Design the fixed core that attracts the plunger in a breaker's short-circuit release. Heights are from the yoke's inner face.

- The yoke is steel, 1.2 mm thick, with a 3.3 mm hole. The core must stay fixed in it under the plunger's blows.
- A plastic tube slides over the core from above and must hold there. Its bore is 5 mm at the mouth and narrows to 4.66 mm over 17.4 mm; its outside is 6.6 mm. The mouth sits at 0.8 mm.
- The 4.5 mm plunger stops on the core at 6 mm height.
- A striker of 1.8 mm diameter slides through the core's middle. Its 4 mm head rests against the core's lower end, 0.3 mm below the yoke.
- A spring, 2.1 mm inside and 2.6 mm outside, stands on the core's top.
- The core must carry magnetic flux well. 1,500,000 a year.

A round, stepped piece in these numbers is a job for cold heading, and low-carbon C10C steel both forms easily and carries flux well. It is zinc plated.

The body is 4.94 mm in diameter. The tube's bore narrows to about 4.9 mm by the core's top, so pushing it on makes it grip there. A flange 6.6 mm across and 0.8 mm thick stops the tube's mouth and spreads the plunger's blows over the yoke.

Below the flange a 3.2 mm spigot passes through the yoke and is clinched to a head 4 mm across and 0.3 mm high. This fixes the core without another part, and the head is as wide as the striker's, which rests against it.

The bore is 2 mm. It gives the striker 0.1 mm all round and is still smaller than the spring's inside, so the spring has a full ring to stand on.

The model, in CadQuery:

```python
"""Core."""

import cadquery as cq

YOKE_T = 1.2
TUBE_D = 6.6
TUBE_BORE = 5
CORE_L = 6
SPIGOT_D = 3.2
FLANGE_T = 0.8
CORE_BORE = 2
CLINCH_D = 4
CLINCH_T = 0.3
CORE_R = TUBE_BORE / 2 - 0.03


def core_section(tail):
    """Half a core, with its tail's corners measured from the yoke's underside."""
    return [*[(r, -YOKE_T - z) for r, z in tail], (SPIGOT_D / 2, 0), (TUBE_D / 2, 0), (TUBE_D / 2, FLANGE_T), (CORE_R, FLANGE_T),
            (CORE_R, CORE_L), (CORE_BORE / 2, CORE_L)]


profile = core_section([(CORE_BORE / 2, CLINCH_T), (CLINCH_D / 2, CLINCH_T), (CLINCH_D / 2, 0), (SPIGOT_D / 2, 0)])

result = cq.Workplane("XZ").polyline(profile).close().revolve(360, (0, 0, 0), (0, 1, 0))
```
